- Stops the foot of a hanging sliding door from swinging in against its post.
- Datum: floor, post's outer face and post's centreline. The post is 63.5 mm wide, painted steel.
- The door's bottom rail slides past, from 50 to 101 mm above the floor; its inner face is 11.85 mm from the post's.
- A roller on the door's other side stands 0.6 mm clear of it, 32 mm along from the post's centreline.
- When the door is shut, its rail ends at least 63 mm short of the post's centreline, on the side away from the roller, and it comes back past the post as the door opens. Rollers 1.2 m further along meanwhile hold the door's foot to 1.6 mm either way where they stand; the end that comes back can swing further, by the side play of the door's hangers.
- From 102 mm up, a strip on the door's back passes through the same gap.
- Someone may shove the foot of the door with 500 N.
- 120 a year, two per machine.

Nothing needs to roll here, because the door only touches when it is pushed. A pad of 9.53 mm plate, welded to the post, fills most of the 11.85 mm gap and leaves 2.3 mm. With the roller's 0.6 mm, the door's foot can move about 2.9 mm in all, which lets a slightly bent door still run.

The pad is 40 mm high and sits from 55 to 95 mm above the floor: inside the height of the door's rail, and 7 mm below the strip that passes above. It is 36 mm wide and set 6 mm toward the roller, so that the two pinch the rail nearly opposite each other.

It is laser cut from mild steel, with 6 mm corner radii. These round only its outline, and the rail's end can come back too far in. The door's two hangers stand 990 mm apart, each with 1.5 mm of side play either way, so at the pad, 1.2 m from the other rollers, the end can be off by 1.6 + 3 × 1200 / 990 = 5.2 mm. That is 2.9 mm more than the gap. Square edges would catch the end and scrape its paint, and with a 1 mm chamfer 1.9 mm of it could still strike the pad's side. So the edges of the face toward the door are milled to a 5 mm bevel at 45 degrees before the pad is welded on. It leads in an end that is up to 7.3 mm off, and leaves a flat of 26 by 30 mm toward the door and 4.5 mm of the pad's sides for the weld. 500 N over such a face is nothing to the plate.

CAD program (CadQuery, mm):

```python
"""Door guide.

The origin is the middle of the face that is welded to the post: 75 above the floor, and 6 from the post's centreline toward the roller.
x runs along the door's way, y is upright, and z points out from the post to the door.
"""

import cadquery as cq

PLATE_10 = 9.53

DOOR_GUIDE = (36, 40)

thickness = PLATE_10
radius = 6
bevel = 5  # round the face toward the door, to lead in the rail's end as it comes back; it must stay under the radius

result = (
    cq.Workplane("XY")
    .box(*DOOR_GUIDE, thickness, centered=(True, True, False))
    .edges("|Z")
    .fillet(radius)
    .faces(">Z")
    .edges()
    .chamfer(bevel)
)
```
